Background: a robot's lift plate rests on four steel screws whose nuts turn. This part joins one screw's top to the plate and keeps the screw from turning. Depths are from the plate's underside.

- Plate: 10 mm thick, with two M5 clearance holes 13 mm either side of the screw's axis.
- A Ø21 spherical washer carries the load, with its flat face at 13 mm.
- Above the washer the screw ends in a Ø9.96 spigot, 12.5 mm long, with a Ø4.5 cross hole at 5 mm.
- The plate flexes, so the screw must be free to tilt slightly.
- Load: 3.7 kN upward from the washer. Torque is 7 N m, or 36 N m if this one screw jams.
- Forty a year.

The screw has to tilt but not turn, so thrust and torque take separate paths. The block is 6061-T6 flat bar, 38 × 32 × 13 mm, filling the space between washer and plate.

Thrust goes from the washer straight into the underside, at about 3.7 kN / 240 mm² = 15 MPa. The spigot stands in a Ø10.5 hole with half a millimetre of play, chamfered at its mouth.

Torque goes through a hardened 4 mm pin across the block, pressed into a Ø3.97 reamed hole and loose in the spigot's 4.5 mm hole. With 36 N m on a 10 mm spigot the pin sees 3.6 kN, about 290 MPa of shear, which hardened steel bears. The 32 mm width supports the pin for nearly 11 mm on each side. Two M5 threads take the plate's screws.

CAD program (CadQuery, mm):

```python
"""Screw block. z = 0 is the face on the washer, 13 mm below the plate's underside; Z points up to the plate."""

import cadquery as cq

LEAD_IN = 0.5  # The chamfer at a bore's mouth.
SPIGOT_D = 10
PIN_HOLE = 3.97
BLOCK, BLOCK_SCREW = (38, 32, 13), 13
BLOCK_PIN_Z = 8
ROCK_PLAY = 0.5

block = (
    cq.Workplane("XY")
    .box(*BLOCK, centered=(True, True, False))
    .faces(">Z").workplane()
    .hole(SPIGOT_D + ROCK_PLAY)
    .faces("<Z").edges("%CIRCLE").chamfer(LEAD_IN)
    .faces(">Z").workplane()
    .rarray(2 * BLOCK_SCREW, 1, 2, 1)
    .hole(5)
)
pin_hole = (
    cq.Workplane("XZ", origin=(0, 0, BLOCK_PIN_Z))
    .circle(PIN_HOLE / 2)
    .extrude(BLOCK[1], both=True)
)
block = block.cut(pin_hole)

result = block
```
